Where a robot's upper arm is clamped to its shoulder there is an open groove, and I'd like it closed against dust and splashes. Measured from the shoulder casting's edge, the groove is 11.1 mm wide. Its floor is Ø145: a two-piece clamp with two screws, then a short turned seat. The casting beside it is Ø149.4, but at two opposite places it flares into the shoulder's barrel and stands up to 2.7 mm higher at the groove. The arm's collar on the other side is Ø148.8, and behind it the arm narrows to a Ø108 tube. Nothing turns here. The cover must come off by hand when the clamp is opened, and go back on without tools or glue. Oil mist and cutting dust are normal. Quantity is 3,000 a year.

With no screws or glue allowed, the part has to hold itself, so it is an endless ring of nitrile rubber, which stands oil. A split ring would leave a gap for water.

It is moulded 11.4 mm wide, 0.3 mm wider than the groove. Stretched by 1.5% on its seat it narrows to 11.3 mm, so it is squeezed by 0.2 mm between casting and collar. A ring of the groove's own width would narrow to 11.0 mm, and leave a slit of 0.1 mm through which water could reach the clamp. The bore is moulded at Ø142.8, 1.5% under the Ø145 floor, so the ring grips all round. It goes onto the arm before the arm is joined to the shoulder. There it must pass the Ø148.8 collar, a stretch of 4.2%, which a hand can manage; it waits on the tube until the clamp is screwed, and then it is rolled back into the groove. To open the clamp it is rolled onto the tube again. A new ring can go on only with the arm off. The section is 3.3 mm thick. Except at the casting's two flares, it stands about 1 mm proud of the casting once stretched, which gives fingers something to roll it off by. One outer edge is rounded to 0.6 mm. It is pressed in a simple two-part mould.

CAD program (CadQuery, mm):

```python
"""Large band. z runs along the arm, away from the shoulder: the casting's edge is at z = -9.8, and the arm's collar at z = 1.3."""

import cadquery as cq

LIP_OVER = 1.3  # the band reaches this far past the seam, over the arm's turned seat
STRETCH = 1.1
SPARE_W = 0.3  # moulded this much wider than the groove: the stretch takes 0.1 of it, and the rest is squeezed

branch_r = 74.7
seam = 9.8  # from a shoulder to the next housing
lip_d = 145
lip_r = lip_d / 2


def band():
    """Covers the screws of a seam that doesn't turn. It is moulded smaller than its seat and wider than its groove, and drawn so."""
    r, bore, low, top = branch_r, lip_r - STRETCH, -seam - SPARE_W / 2, LIP_OVER + SPARE_W / 2
    return (
        cq.Workplane("XY")
        .workplane(offset=low)
        .circle(r)
        .circle(bore)
        .extrude(top - low)
        .faces(">Z")
        .edges(cq.selectors.RadiusNthSelector(-1))
        .fillet(0.6)
    )


result = band()
```
